Design the motor pinion for a solar toy car, to turn an acetal gear at about a quarter of motor speed.

The gear has 29 teeth, module 0.3, 20°, profile shift −0.9, tips 9.16 mm across and a root radius of 3.875 mm. Centres are 5.52 mm, or 5.48 mm with the car standing.

Distances from the car's middle, in mm: the motor's nose ends at 6.5 and its housing at 6.7. The 0.8 steel shaft ends at 10.2. The gear's teeth lie from 8.7 to 9.9 and float 0.25 either way. A tyre can come in as far as 10.45.

The pinion is on the shaft before the motor goes in, so it must pass a 4.9 hole. It runs dry at 6,700 rpm, with up to 0.068 mNm, in rooms of any humidity. Yearly need: 100,000.

Seven teeth give 4.14:1. Standard teeth would be undercut at that number; a profile shift of +0.75 is above the 0.59 that prevents it. The tips are 3.0 mm across, so the pinion passes the hole and clears the gear's root by 0.105 mm with the car standing.

PA6 fills such thin teeth and runs well on acetal. It swells in damp air, and the press fit also spreads it, so the teeth are thin enough to leave 0.095 mm of backlash when new, with the car standing.

The bore is 0.75 mm for the 0.8 mm shaft, with 0.42 mm of wall under the tooth roots. A round collar, 2.8 mm across and 0.6 mm long, backs the teeth at the motor end. The injection mould parts there, and a countersink leads the shaft in.

The pinion occupies 7.5 to 10.1 mm. Its 2 mm of teeth cover the gear's float except for 0.05 mm at the outer end.

The part in FreeCAD (millimetres):

```python
"""Pinion. z = 0 faces the motor."""

import math
import FreeCAD as App
import Part
from FreeCAD import Vector

AXLE_D = 1.0
AXLE_BEARING_D = 1.08
AXLE_LIFT = (AXLE_BEARING_D - AXLE_D) / 2  # under the car's weight an axle runs at the top of its bores
MODULE, PRESSURE_ANGLE, TIP_CLEARANCE = 0.3, 20, 0.105
PINION_TEETH, PINION_SHIFT, PINION_D, PINION_L = 7, 0.75, 3, 2.6
COLLAR_D, COLLAR_L = 2.8, 0.6  # at the pinion's inner end
PINION_BORE = 0.75
GEAR_D = 9.16
ROOT_R = 0.08
CENTRES = 5.52  # from the bore of the rear axle to the motor's seat


def polar(r, a):
    return Vector(r * math.cos(a), r * math.sin(a), 0)


def gear_outline(teeth, shift, tip_d, mate_d):
    """Involute teeth, one of them centred on +x; the flanks run radially below the base circle, to a root that clears the mate's tips."""
    alpha = math.radians(PRESSURE_ANGLE)
    base_r, tip_r = MODULE * teeth / 2 * math.cos(alpha), tip_d / 2
    root_r = CENTRES - AXLE_LIFT - mate_d / 2 - TIP_CLEARANCE
    at_base = (math.pi / 2 + 2 * shift * math.tan(alpha)) / teeth + math.tan(alpha) - alpha
    rolls = [math.sqrt((tip_r / base_r) ** 2 - 1) * k / 5 for k in range(6)]
    flank = [(base_r * math.hypot(1, roll), at_base - roll + math.atan(roll)) for roll in rolls]

    # root fillet, tangent to the root circle and to the radial part of the flank
    fillet_r = root_r + ROOT_R
    fillet_a = at_base + math.asin(ROOT_R / fillet_r)
    fillet_mid = polar(fillet_r, fillet_a) + polar(ROOT_R, (at_base + fillet_a) / 2 - 3 * math.pi / 4)
    fillet_end = math.sqrt(fillet_r ** 2 - ROOT_R ** 2)

    sides = []
    for side in (1, -1):
        points = [polar(r, side * a) for r, a in flank]
        on_flank = polar(fillet_end, side * at_base)
        curve = Part.BSplineCurve()
        curve.interpolate(points)
        sides.append([
            curve.toShape(),
            Part.LineSegment(points[0], on_flank).toShape(),
            Part.Arc(on_flank, Vector(fillet_mid.x, side * fillet_mid.y, 0), polar(root_r, side * fillet_a)).toShape(),
        ])
    upper, lower = sides
    tip = Part.Arc(polar(tip_r, -flank[-1][1]), Vector(tip_r, 0, 0), polar(tip_r, flank[-1][1])).toShape()
    pitch = 2 * math.pi / teeth
    root = Part.Arc(polar(root_r, fillet_a), polar(root_r, pitch / 2), polar(root_r, pitch - fillet_a)).toShape()
    tooth = lower[::-1] + [tip] + upper + [root]

    edges = [e.rotated(Vector(0, 0, 0), Vector(0, 0, 1), 360 * i / teeth) for i in range(teeth) for e in tooth]
    return Part.Face(Part.Wire(edges))


outline = gear_outline(PINION_TEETH, PINION_SHIFT, PINION_D, GEAR_D)
outline.translate(Vector(0, 0, COLLAR_L))
pinion = Part.makeCylinder(COLLAR_D / 2, COLLAR_L)
pinion = pinion.fuse(outline.extrude(Vector(0, 0, PINION_L - COLLAR_L))).removeSplitter()
pinion = pinion.cut(Part.makeCylinder(PINION_BORE / 2, PINION_L))
sink_r = PINION_BORE / 2 + 0.15
pinion = pinion.cut(Part.makeCone(sink_r, 0, sink_r / math.tan(math.radians(60 / 2))))

result = pinion
Part.show(result)
```
